The left battery pack of a combat robot, 168 × 60 × 106 mm and 2.1 kg, goes in from below through a 183 × 75 mm opening in the 10 mm floor plate, and needs a housing that cushions it in hits of about 70 g. From the pack's centre and the floor's upper face, the pack stands from 6 mm below to 100 mm above; a steel wall is 39 mm ahead, and an aluminium side wall 105 mm outboard; behind the pack, pull loops spread 61 mm to each side just below floor level, in a bay of the opening that is 128 mm wide and reaches 66 mm back, and a plug 18 mm wide reaches 37 mm up. A padded cover, screwed on under the floor, closes the opening and carries the pack. A motor controller's underside lies 111 mm up, with 5.5 mm locating holes 60 mm inboard / 6 mm forward and 79 mm outboard / 30 mm back. One is made a year.

The pack pushes with about 2.1 kg × 690 m/s² = 1.4 kN in a hit, so it must not rattle. I leave 4 mm on every side for squeezed foam. With 3 mm walls the box becomes 182 × 74 mm, which fits the opening and clears the steel wall by 2 mm.

Sintered PA12 insulates the pack and gives every feature in one piece, without tooling. A skirt lines the opening 9.5 mm deep, so the pack slides past plastic and not a cut metal edge. Four ears take long M5 screws into the floor; they run 72 mm up the end walls and stiffen them. The outboard ears reach 104 mm from the centre and clear the side wall by 1 mm.

Notches in the rear wall free the loops and let the plug draw back. The top, at 107 mm, leaves 4 mm for a foam pad below the controller, and two 5 mm pegs hold the controller in line. The 3 mm walls still need a shock test.

The part in build123d (millimetres):

```python
"""Battery box. The left one. Open below; z = 0 stands on the floor."""

from build123d import *

UP = (Align.CENTER, Align.CENTER, Align.MIN)
CLEAR = {3: 3.4, 4: 4.5, 5: 5.5, 6: 6.6, 8: 9, 10: 11, 12: 13, 16: 17}


def grid(xs, ys):
    return [(x, y) for x in xs for y in ys]


def corners_of(x, y):
    return grid((-x, x), (-y, y))


def moved(points, dx, dy):
    return [(x + dx, y + dy) for x, y in points]


PLATE_T = 10
BOTTOM_Z = 20
FLOOR_Z = BOTTOM_Z + PLATE_T
PACK, PACK_X, PACK_Y = (168, 60, 106), 170, 297  # each pack is unplugged, drawn out below by its loops, and charged outside the robot
BOX_WALL = 3
BOX_R = 10
BOX_EAR_R = 6
BOX_EAR_H = 72
FOAM_GAP = 4
BOX_CAVITY = [size + 2 * FOAM_GAP for size in PACK[:2]]
BOX = [size + 2 * BOX_WALL for size in BOX_CAVITY]
PACK_Z = BOTTOM_Z + FOAM_GAP
BOX_TOP_Z = PACK_Z + PACK[2] + FOAM_GAP + BOX_WALL
BOX_SKIRT = PLATE_T - 0.5
BOX_SCREWS = corners_of(98, 20)
LOOP_Z = 27
LOOP_T = 2
PACK_PLUG = (18, 35, 36)
PACK_PLUG_Z = 49
PLUG_BAYS = [(128, 66), (72, 88)]
DRIVE_ESC_X = 179.5
DRIVE_ESC_Y = 320
DRIVE_ESC_ROWS, DRIVE_ESC_PITCH = (291, 327), 69.5
DRIVE_ESC_HOLES = grid((-DRIVE_ESC_PITCH, DRIVE_ESC_PITCH), [y - DRIVE_ESC_Y for y in DRIVE_ESC_ROWS])
PEG_D, PEG_H, PEGS = 5, 12, moved(DRIVE_ESC_HOLES[::3], DRIVE_ESC_X - PACK_X, DRIVE_ESC_Y - PACK_Y)  # on the box: they hold the controller in line with its screws


def through(points, d):
    """Holes right through the piece, along z."""
    with Locations(*points):
        Cylinder(d / 2, 600, mode=Mode.SUBTRACT)


def level(z):
    return Plane.XY.offset(z)


top = BOX_TOP_Z - FLOOR_Z
with BuildPart() as box:
    with BuildSketch(level(-BOX_SKIRT)):
        RectangleRounded(*BOX, BOX_R)
    extrude(amount=BOX_SKIRT + top)
    with BuildSketch():
        with Locations(*grid([0], {y for _, y in BOX_SCREWS})):
            SlotCenterToCenter(2 * BOX_SCREWS[-1][0], 2 * BOX_EAR_R)
    extrude(amount=BOX_EAR_H)
    with BuildSketch(level(top - BOX_WALL)):
        RectangleRounded(*BOX_CAVITY, BOX_R - BOX_WALL)
    extrude(amount=-BOX_SKIRT - top, mode=Mode.SUBTRACT)
    with BuildSketch(Plane.XZ):  # notches for the pack's loops and its plug
        for width, z in ((PLUG_BAYS[0][0], LOOP_Z + LOOP_T), (PACK_PLUG[0] + 2 * FOAM_GAP, PACK_PLUG_Z + PACK_PLUG[2] / 2)):
            with Locations((0, z + FOAM_GAP - FLOOR_Z)):
                RectangleRounded(width, top, FOAM_GAP, align=(Align.CENTER, Align.MAX))
    extrude(amount=-BOX[1], mode=Mode.SUBTRACT)
    through(BOX_SCREWS, CLEAR[5])
    with Locations(level(top)), Locations(*PEGS):
        Cylinder(PEG_D / 2, PEG_H, align=UP)
    chamfer(box.edges().group_by(Axis.Z)[-1], 1)

result = box.part
```
